This is the foot on which a surveying instrument's head turns. Heights are above the seat on which it stands.

Below: the seat lies in an 81 mm dish, 10 mm deep. Three studs with M5 ends 7.5 mm long hang from your part on a 33 mm radius, at 90, 210 and 330 degrees.

Centre: a steel journal has a 19.97 mm pilot, 6 mm long, under a 45 mm flange that sits at 7. The flange has three M3 threads on an 18.5 mm radius, at 30, 150 and 270 degrees. It must come off from below.

Above, the head rotates: screw heads sweep a radius of 28.8 mm from 17 upward, and the head's underside is at 26. A rubber seal lip runs at 19, on a 35 mm radius. Rain will get in under the head and must not stay.

The lock pulls the studs down with 120 N; a snatched handle pulls the journal up with about 120 N. 1,500 a year.

Everything here is round and must be concentric, so it is turned from 6061 bar. Seat, journal bore and spigot are cut in one holding, which keeps the journal central. What keeps the axis square to the seat is the bowl's floor, on which the journal's flange stands. It is cut from above in a second holding, with the seat flat against the jaws, and must be parallel to the seat within 0.02 mm across the 45 mm flange: that is about 1.5 arc-minutes.

The outside is 80.8 mm where it enters the dish. The floor is 7 mm thick. The journal's screws come from below with their heads sunk 3.2 mm, clear of the seat, which leaves 3.8 mm under them.

The bowl is 57.6 mm wide and opens to 59 mm higher up, 0.7 mm clear of the sweeping screw heads. The M5 threads are 9 mm deep, in the thick ring outside the bowl.

That ring's top is the seal's ledge, at 19. It is left unpainted, so the lip runs on the turned face. A 2.5 mm rim rises round it to 0.5 mm below the head and keeps most of the rain out. What gets in leaves through three 2 mm drains outside the lip, which end above the dish's edge.

The model, in FreeCAD:

```python
"""Fixed base. The seat lies at z = 44 here, so each z is 44 more than the height above the seat."""

import math
import FreeCAD as App
import Part
from FreeCAD import Vector


def polar(r, angle):
    return (r * math.cos(math.radians(angle)), r * math.sin(math.radians(angle)))


PITCH = {2: 0.4, 2.5: 0.45, 3: 0.5, 4: 0.7, 5: 0.8}  # ISO metric coarse
CLEAR = {2: 2.4, 2.5: 2.9, 3: 3.4, 4: 4.5}  # ISO 273 medium
SEAT_Z = 44
BODY_TOP = 54
STUD_R = 33
STUD_ANGLES = (90, 210, 330)
BASE_FLOOR_Z = 51
LEDGE_Z = 63
FRAME_Z = 70
BOWL_D = 57.6
FIXED_BASE = ([(79.4, SEAT_Z), (80.8, 44.7), (80.8, 54.3), (88, 57), (93, 64), (93, FRAME_Z - 0.5)],
              [(20, SEAT_Z), (20, BASE_FLOOR_Z), (BOWL_D, BASE_FLOOR_Z), (BOWL_D, 55), (59, 56), (59, LEDGE_Z), (88, LEDGE_Z), (88, FRAME_Z - 0.5)])
DRAINS = [polar(42.5, a) for a in (30, 150, 270)]
DRAIN_D = 2
JOURNAL_SCREWS, JOURNAL_HEAD_D, JOURNAL_HEAD_Z = [polar(18.5, a) for a in (30, 150, 270)], 6, 47.2


def spin(outside, inside):
    """Revolves an outside and an inside profile, each of (diameter, z) from the bottom up."""
    points = [Vector(d / 2, 0, z) for d, z in outside + inside[::-1]]
    face = Part.Face(Part.makePolygon(points + points[:1]))
    return face.revolve(Vector(0, 0, 0), Vector(0, 0, 1), 360)


def tap_holes(shape, points, z, d, depth):
    """Threads at their major diameter; a blind one is drilled two pitches deeper."""
    shape = drill_holes(shape, points, d, z - 0.2, z + depth)
    return drill_holes(shape, points, d - PITCH[d], z, z + depth + 2 * PITCH[d])


def drill_holes(shape, points, d, z0, z1):
    return shape.cut([Part.makeCylinder(d / 2, z1 - z0, Vector(x, y, z0)) for x, y in points])


STUDS = [polar(STUD_R, a) for a in STUD_ANGLES]

base = spin(*FIXED_BASE)
base = drill_holes(base, DRAINS, DRAIN_D, BODY_TOP, LEDGE_Z)
base = drill_holes(base, JOURNAL_SCREWS, CLEAR[3], SEAT_Z, BASE_FLOOR_Z)
base = drill_holes(base, JOURNAL_SCREWS, JOURNAL_HEAD_D, SEAT_Z, JOURNAL_HEAD_Z)
base = tap_holes(base, STUDS, SEAT_Z, 5, 9)

result = base
Part.show(result)
```
